This is the lower front panel of a small delivery vehicle. Heights are from the road, lengths forward from the front axle, widths from the midline.
- The deck's top is at 580 mm; its front edge is 279 mm forward.
- The bumper's top is at 237 mm, and its rubber edge reaches 466 mm forward. It must touch first.
- Side panels meet this one at the axle line. They stand 515 mm out up to 500 mm high, then lean in to 482 mm at the deck.
- The tyres are 460 mm across and rise 50 mm.
- Headlamps of 136 mm sit 335 mm out at 420 mm. Range probes of 21 mm sit 115 mm out at 344 mm. A scanner sits on the midline at 450 mm, with a cable behind it. Each probe has an M4 screw 28 mm further out, and the scanner has one 22 mm to each side. The headlamps hang on studs bonded inside the panel.
- Six brackets bonded inside the panel hold it: two on each side are screwed under the deck, and two onto the bumper.
- Stones, sun and washing. 200 a year, with low tooling cost.

One large, curved panel at 200 a year suits vacuum forming: a single hollow form, 6 mm ABS sheet, then routing, drilling and paint. The finished wall is 3 mm, since the sheet thins as it stretches. Drawn straight toward the front, it would grow from 0.43 to about 1.6 m², and even 6 mm would end at 1.6 mm. So the form is tilted by 45 degrees, with the edge above the face deepest. The sheet then only doubles, from 0.54 to about 1.1 m², and 6 mm leaves about 3 mm on average.

The face stands 420 mm forward, 46 mm behind the bumper's edge, so an obstacle meets the bumper before this panel. The lower edge is at 243 mm and clears the bumper by 6 mm. Above 510 mm the panel slopes back to the deck and ends level with its top, just in front of its edge.

The sides start flush with the side panels and draw in by 1.5 degrees toward the front, so the panel leaves its form. Along the tilted draw about 1 degree is left, enough in a hollow form, from which the cooling sheet shrinks away. Edges are rounded to 16 mm to keep the sheet from thinning there.

The wheel arches are cut to a 290 mm radius about the axle. With the tyre's 230 mm radius and 50 mm rise, 10 mm remain.

Openings are 137 mm for the lamps, 22 mm for the probes and 20 mm for the scanner's cable. Four holes of 4.5 mm take the M4 screws of probes and scanner.

The model, in CadQuery:

```python
"""Front fascia. The origin lies on the road, on the midline, half way between the axles.
The nose points to -y, so the front axle is at y = -650; z points up."""

from math import radians, tan
import cadquery as cq

WHEELBASE = 1300
TYRE_D = 460
AXLE_Y = WHEELBASE / 2
AXLE_Z = TYRE_D / 2
WALL = 3
EDGE_R = 16
BODY_X = 515
BODY_Y = 1070
SHOULDER_Z = 500
SEAM_X = 482
SEAM_Z = 580
FASCIA_Z, SKIRT_Z, BROW_Z, FASCIA_TAPER, PANEL_GAP = 243, 205, 510, 1.5, 2
FRONT_SEAM_Y = 937
CORNER, CHIN = [(462, 1070), (505, 1040)], [(280, 1070, 243), (462, 1070, 380), (488, 1038, 243)]
ARCH_R = 290
HEADLAMP_X = 335
HEADLAMP_Z = 420
HEADLAMP_D = 136
PROBE_X = 115
PROBE_Z = 344
PROBE_SCREW = 28
SCANNER_Z, SCANNER_SCREW = 450, 22
CABLE_HOLE = 20
SIDES = (1, -1)  # left, right


def both(x, y=0):
    return [(x, y), (-x, y)]


def facet(points, inside):
    """The plane through three points, facing away from inside."""
    a, b, c = (cq.Vector(*p) for p in points)
    normal = (b - a).cross(c - a).normalized()
    return cq.Plane(a, normal=normal if normal.dot(a - cq.Vector(*inside)) > 0 else normal * -1)


def faceted(facets, inside, inset, radius=EDGE_R):
    """The convex body under these facets and their mirror images."""
    core = cq.Workplane().box(3000, 3000, 3000).translate(inside)
    for points in facets:
        for s in SIDES if abs(facet(points, inside).zDir.x) > 1e-6 else SIDES[:1]:
            plane = facet([(s * x, y, z) for x, y, z in points], inside)
            core = core.cut(cq.Workplane(plane).workplane(offset=-radius).rect(8000, 8000).extrude(4000))
    # the outer skin of the shell, filled
    shells = core.solids().shell(radius - inset).shells().vals()
    return cq.Workplane(obj=cq.Solid.makeSolid(max(shells, key=lambda shell: shell.Area())))


def across(profile):
    """Facets that run across the vehicle, through (y, z) points."""
    return [[(0, -a[0], a[1]), (100, -a[0], a[1]), (0, -b[0], b[1])] for a, b in zip(profile, profile[1:])]


def lengthwise(profile, y=0, taper=0):
    """Facets that run along the vehicle, through (x, z) points at y, and draw in toward the nose."""
    return [
        [(a[0], -y, a[1]), (b[0], -y, b[1]), (a[0] - 100 * tan(radians(taper)), -(y + 100), a[1])]
        for a, b in zip(profile, profile[1:])
    ]


def upright(a, b):
    return [(a[0], -a[1], 0), (a[0], -a[1], 100), (b[0], -b[1], 0)]


LOWER_FLANK = [(BODY_X, SKIRT_Z), (BODY_X, SHOULDER_Z), (SEAM_X, SEAM_Z)]
TRIM = 50  # a form runs on so far past the panel's edge


def fascia_form(inset):
    profile = [(AXLE_Y - TRIM, FASCIA_Z - TRIM), (BODY_Y, FASCIA_Z - 25), (BODY_Y, BROW_Z), (FRONT_SEAM_Y, SEAM_Z)]
    facets = (
        across(profile)
        + across([(BODY_Y, SEAM_Z + 12), (AXLE_Y - TRIM, SEAM_Z + 36), profile[0]])
        + lengthwise(LOWER_FLANK, AXLE_Y, FASCIA_TAPER)
        + [upright(*CORNER), [(x, -y, z) for x, y, z in CHIN]]
    )
    return faceted(facets, (0, -850, 400), inset)


# (diameter, places) of the round holes in the fascia's face
FASCIA_HOLES = [
    (22, both(PROBE_X, PROBE_Z)),
    (4.5, both(PROBE_X + PROBE_SCREW, PROBE_Z)),
    (HEADLAMP_D + 1, both(HEADLAMP_X, HEADLAMP_Z)),
    (CABLE_HOLE, [(0, SCANNER_Z)]),
    (4.5, both(SCANNER_SCREW, SCANNER_Z)),
]

bounds = (
    cq.Workplane()
    .box(1200, 1200 - AXLE_Y - PANEL_GAP / 2, SEAM_Z - FASCIA_Z, centered=(True, False, False))
    .translate((0, -1200, FASCIA_Z))
)
panel = fascia_form(0).cut(fascia_form(WALL)).intersect(bounds)

# wheel arches
arch = cq.Workplane("YZ", origin=(BODY_X - 60, -AXLE_Y, AXLE_Z)).circle(ARCH_R).extrude(70)
panel = panel.cut(arch).cut(arch.mirror("YZ"))

for d, places in FASCIA_HOLES:
    panel = panel.cut(cq.Workplane("XZ", origin=(0, 10 - BODY_Y, 0)).pushPoints(places).circle(d / 2).extrude(20))

result = panel
```
